A phone rests against this part, the front half of a clamp's box that holds four sprung rods. Distances are forward from the rods' plane, where it meets the rear half; x, z from the centre.

- Rear half: 38 x 36.4 mm, 2 mm walls. Its four bosses, 4.3 across, end at 2.3, at (±13.4, ±3.2), for 2 mm screws with 3.8 mm heads.
- Rod eyes on it, 4.4 wide, rise 2.2 in the side walls, at z +14 and −9 on the right, −14 and +9 on the left.
- Each rod's head, 4 mm across, runs from the far wall to the middle; from there on, a 3.2 mm spring surrounds the rod.
- Detent spring, 1.4 mm inside, 3 N, ends at 2.0, x 8.3.
- Front: a 33 x 31 pad, 1 mm thick; phone's back at 6.7.
- 100,000 a year; no fitting work.

Pad and phone fix the front face at 5.7 mm. With a 2 mm wall that leaves 3.7 mm of depth, more than the rods need, so low ribs on the floor of each lane bring it up to the heads and springs. The lanes are 4.2 mm wide for the heads and 3.4 mm for the springs.

The screws sit in wells, with their heads 0.3 mm below the face, so the pad lies flat over them. Each well's rim is hollowed by a 12° cone that slips over a boss. The four of them centre the cover as it closes.

Notches 4.6 mm wide in the side walls clear the eyes. A post with a 1.3 mm pip seats and centres the detent's spring.

The part is an ABS moulding parted on the rods' plane, and it needs no slides.

The model, in build123d:

```python
"""Clamp cover. Here y runs forward from 13.5 mm behind the rods' plane, which is at y = ROD_Y."""

from math import radians, tan
from build123d import *

DRAFT = 1.0
FINE = 0.6
CLEAR = 2.3
BOSS = 4.6
WELL = 4.3
BLOCK_W = 38
BLOCK_H = 36.4
ROD_Y = 13.5
FACE_Y = 19.2
BLOCK_WALL = 2
DETENT_R = 8.3
DETENT_SEAT = 15.5
CLAMP_SCREW_X, CLAMP_SCREW_Z, CLAMP_BOSS_Y, CLAMP_HEAD_Y = 13.4, 3.2, 15.8, 17.2
ROD_LANES = (14, -9)
ROD_HEAD_D = 4
ROD_HEAD_T = 0.9
ROD_PLAY = 0.2
LANE_WALL = 1.2
ROD_EYE_W = 4.4
ROD_EYE_H = 2.2
JAW_SPRING = dict(wire=0.45, outer=3.2, active_coils=30, free_length=36.5)
PHONE_W = 68
GRIP_MIN = 63
GRIP_MAX = 95
JAW_IN, JAW_OUT = (PHONE_W - GRIP_MIN) / 2, (GRIP_MAX - PHONE_W) / 2
ROD_END = JAW_IN + BLOCK_WALL - BLOCK_W / 2
UP, DOWN, FRONT, BACK, RIGHT, LEFT = (0, 0, 1), (0, 0, -1), (0, 1, 0), (0, -1, 0), (1, 0, 0), (-1, 0, 0)
SIDES = (1, -1)
CUT = Mode.SUBTRACT
BASE = (Align.CENTER, Align.CENTER, Align.MIN)


def facing(at, way):
    """The plane through a point that looks along an axis."""
    return Plane(at, x_dir={UP: RIGHT, BACK: RIGHT, DOWN: LEFT, FRONT: LEFT, RIGHT: FRONT, LEFT: BACK}[way], z_dir=way)


def oblong(w, h, corner=0, at=(0, 0)):
    with BuildSketch() as sketch:
        with Locations(at):
            if 2 * corner == min(w, h):
                SlotOverall(max(w, h), min(w, h), rotation=0 if w > h else 90)
            elif corner:
                RectangleRounded(w, h, corner)
            else:
                Rectangle(w, h)
    return sketch.sketch


def drafted(sketch, plane, length, angle=FINE, mode=Mode.ADD):
    """Extrudes a sketch from a plane, narrowing by the draft angle."""
    with BuildPart() as prism:
        extrude(sketch, amount=length, dir=UP)
    solids = [s.draft(s.faces().filter_by(Plane.XY, reverse=True), Plane.XY, angle) if angle else s for s in prism.solids()]
    add([plane.location * s for s in solids], mode=mode)


def rib(at, way, w, h, length, angle=FINE, corner=0, mode=Mode.ADD):
    """A rib, or a pocket if it is cut."""
    drafted(oblong(w, h, corner), facing(at, way), length, angle, mode)


def peg(at, way, d, length, angle=FINE, mode=Mode.ADD):
    """A round boss, or a hole if it is cut."""
    with Locations(facing(at, way)):
        if angle:
            Cone(d / 2, d / 2 - length * tan(radians(angle)), length, align=BASE, mode=mode)
        else:
            Cylinder(d / 2, length, align=BASE, mode=mode)


def clamp_screws():
    return [(a * CLAMP_SCREW_X, b * CLAMP_SCREW_Z) for a in SIDES for b in SIDES]


def clamp_tray(y, way):
    """One half of the clamp's box, from the rods' plane to its outer face at y. Each rod has a walled lane: wide where it guides the head, then a stop, then narrow round the spring."""
    depth, inward = abs(y - ROD_Y) - BLOCK_WALL, FRONT if way == BACK else BACK
    floor, end, stop = ROD_Y + way[1] * depth, BLOCK_W / 2 - BLOCK_WALL, ROD_END + JAW_OUT + ROD_HEAD_T
    wide, narrow = ROD_HEAD_D + ROD_PLAY, JAW_SPRING["outer"] + ROD_PLAY
    rib((0, ROD_Y, 0), way, BLOCK_W, BLOCK_H, depth + BLOCK_WALL, DRAFT, 1.2)
    rib((0, ROD_Y, 0), way, 2 * end, -2 * ROD_LANES[1] - wide - 2 * LANE_WALL, depth, mode=CUT)
    for side, out in zip(SIDES, (RIGHT, LEFT)):
        for z in ROD_LANES:
            for x0, x1, w in ((-end, stop, wide), (stop + 1.6, end, narrow)):
                rib((side * (x0 + x1) / 2, ROD_Y, side * z), way, x1 - x0, w, depth, mode=CUT)
                rib((side * (x0 + x1) / 2, floor, side * z), inward, x1 - x0 + 0.4, 1.2, depth - w / 2)
            peg((side * (stop - 0.1), ROD_Y, side * z), out, narrow - 0.04, 1.8, 0, CUT)


def rod_eyes():
    return [(side * (BLOCK_W - BLOCK_WALL) / 2, ROD_Y, side * z) for side in SIDES for z in ROD_LANES]


with BuildPart() as cover:
    clamp_tray(FACE_Y, FRONT)
    fillet(cover.faces().sort_by(Axis.Y)[-1].edges(), 0.4)
    for at in rod_eyes():
        rib(at, FRONT, BLOCK_WALL + 0.4, ROD_EYE_W + 0.2, ROD_EYE_H + 0.1, mode=CUT)
    for side in SIDES:  # the lanes' walls end short of the eyes
        rib((side * (BLOCK_W / 2 - BLOCK_WALL - 0.6), ROD_Y, 0), FRONT, 1.2, 2 * ROD_LANES[0] + ROD_EYE_W + 0.2, ROD_EYE_H + 0.1, mode=CUT)
        rib((side * CLAMP_SCREW_X, FACE_Y - 1, 0), BACK, 3.6, 2, FACE_Y - 1 - CLAMP_BOSS_Y + 0.7)
    for x, z in clamp_screws():  # the wells' rims take the block's bosses
        peg((x, FACE_Y - 1, z), BACK, 6.6, FACE_Y - 1 - CLAMP_BOSS_Y + 0.7)
        peg((x, CLAMP_BOSS_Y - 0.7, z), FRONT, BOSS + 0.1, 0.7, 12, CUT)
        peg((x, FACE_Y, z), BACK, WELL, FACE_Y - CLAMP_HEAD_Y, 0, CUT)
        peg((x, FACE_Y, z), BACK, CLEAR, 4, 0, CUT)
    peg((DETENT_R, FACE_Y - 1, 0), BACK, 3, FACE_Y - 1 - DETENT_SEAT)  # seat of the detent's spring, with a pip that centres it
    peg((DETENT_R, DETENT_SEAT, 0), BACK, 1.3, 0.8, 20)

result = cover.part
```
